The membrane in each cell is only 0.125 thick, and 25 bar of hydrogen pushes it up against a porous felt and the frame round it. We want a thin layer that carries it across the gap between the two and gives it a smooth sealing face. Datum: stack axis, x right, y back, mm.

The felt is 49 × 53, in a window 49.2 × 53.2, flush with the frame's flat lower face. From below, a second felt, 46 × 50, pushes the membrane up; membrane and upper felt must touch over that whole area.

The frame is PEEK, 85 square with corners cut 8. Sleeves of 7 pass at (±35.5, ±14), (±14, ±35.5) and (±33.5, ±33.5), water through 7.5 holes at (±34.5, 0), and hydrogen at (0, −34.5) inside an O-ring of 4 bore. A notch in its back edge, 4 wide and 1.5 deep at x = 24, runs on a jig's key. No leakage is allowed between layer and frame. 75 °C; 6,800 a year.

Everything turns on the window's size. At 48 × 52 mm it overlaps the upper felt by 0.5 mm all round, so the membrane never sees the gap at the frame. It also stands 1 mm outside the lower felt, so the membrane steps up through it clear of that felt's edge.

The step should be small, so the layer is 0.05 mm thick: PEEK film with a dry, heat-curing adhesive on its upper face. Hot-pressed onto the frame, it seals that joint over the whole face and needs no groove. PEEK also matches the frame's growth with heat.

It is laser cut, under nitrogen so that the edges don't char. The outline, key notch and 7.4 mm sleeve holes follow the frame. The water holes are 7.5 mm. The hydrogen hole is 3.5 mm, so the O-ring's 4 mm bore lands on film all round.

The part in FreeCAD (millimetres):

```python
"""Subgasket. A film with a heat-curing adhesive on its upper face, hot-pressed onto the anode frame, which seals that joint all over.
It carries the membrane over the gap between anode felt and frame."""

import math

import FreeCAD as App
import Part
from FreeCAD import Vector

SIDE = 85
CORNER_CUT = 8  # at 45 degrees, as on the frame
CUT_R = 0.5  # corners of the outline, as on the frame
KEY_ASIDE, KEY_W, KEY_DEPTH = 24, 4, 1.5  # a notch in the back of every layer runs on the stacking jig's key bar: none goes on turned or upside down
ROD_OUT, ROD_ASIDE = 35.5, 14  # two along each side
ROD_CORNER = 33.5  # two on each diagonal
SLEEVE_HOLE = 7.4
SUBGASKET_T = 0.05
ACTIVE = (46, 50)
STAGGER = 1  # the subgasket's window is so much wider all round: the membrane steps up through it clear of the cathode felt's edge
INLAY_R = 0.4
WATER_IN, WATER_OUT, HYDROGEN = 0, 180, 270
WATER = (WATER_IN, WATER_OUT)
WAY_OUT, WATER_WAY_D, GAS_WAY_D = 34.5, 7.5, 3.5  # manifolds
QUARTERS = (0, 90, 180, 270)


def around(angles, out, aside=0):
    """Points at these angles about the stack's axis."""
    return [App.Rotation(Vector(0, 0, 1), angle).multVec(Vector(out, aside, 0)) for angle in angles]


RODS = [*around(QUARTERS, ROD_OUT, -ROD_ASIDE), *around(QUARTERS, ROD_OUT, ROD_ASIDE), *around(QUARTERS, ROD_CORNER, ROD_CORNER)]
WATER_WAYS, GAS_WAY = around(WATER, WAY_OUT), around([HYDROGEN], WAY_OUT)[0]


def rounded(points, radius):
    """A face with straight sides between these points, and every corner rounded."""
    corners = []
    for i, (x, y) in enumerate(points):
        corner = Vector(x, y, 0)
        back = (Vector(*points[i - 1], 0) - corner).normalize()
        ahead = (Vector(*points[(i + 1) % len(points)], 0) - corner).normalize()
        half = back.getAngle(ahead) / 2
        reach = radius / math.tan(half)
        middle = corner + (back + ahead).normalize() * (radius / math.sin(half) - radius)
        corners.append((corner + back * reach, middle, corner + ahead * reach))
    edges = []
    for i, (start, middle, end) in enumerate(corners):
        edges.append(Part.Arc(start, middle, end).toShape())
        edges.append(Part.LineSegment(end, corners[(i + 1) % len(corners)][0]).toShape())
    return Part.Face(Part.Wire(edges))


def oblong(size, radius, grow=0):
    """A rounded rectangle, grown all round."""
    x, y = size[0] / 2 + grow, size[1] / 2 + grow
    return rounded([(x, -y), (x, y), (-x, y), (-x, -y)], radius + grow)


def pack_outline():
    """The pack's square, with cut corners and key notch."""
    edge = SIDE / 2
    cut = edge - CORNER_CUT
    return rounded([
        (edge, -cut), (edge, cut), (cut, edge),
        (KEY_ASIDE + KEY_W / 2, edge), (KEY_ASIDE + KEY_W / 2, edge - KEY_DEPTH),
        (KEY_ASIDE - KEY_W / 2, edge - KEY_DEPTH), (KEY_ASIDE - KEY_W / 2, edge),
        (-cut, edge), (-edge, cut), (-edge, -cut), (-cut, -edge), (cut, -edge),
    ], CUT_R)


up = Vector(0, 0, SUBGASKET_T)
film = pack_outline().extrude(up)

# sleeve holes and manifolds
openings = []
for places, d in ((RODS, SLEEVE_HOLE), (WATER_WAYS, WATER_WAY_D), ([GAS_WAY], GAS_WAY_D)):
    openings += [Part.makeCylinder(d / 2, SUBGASKET_T, place) for place in places]
openings.append(oblong(ACTIVE, INLAY_R, STAGGER).extrude(up))  # the lower (cathode) felt lifts the membrane through this window onto the upper (anode) felt

result = film.cut(openings)
Part.show(result)
```
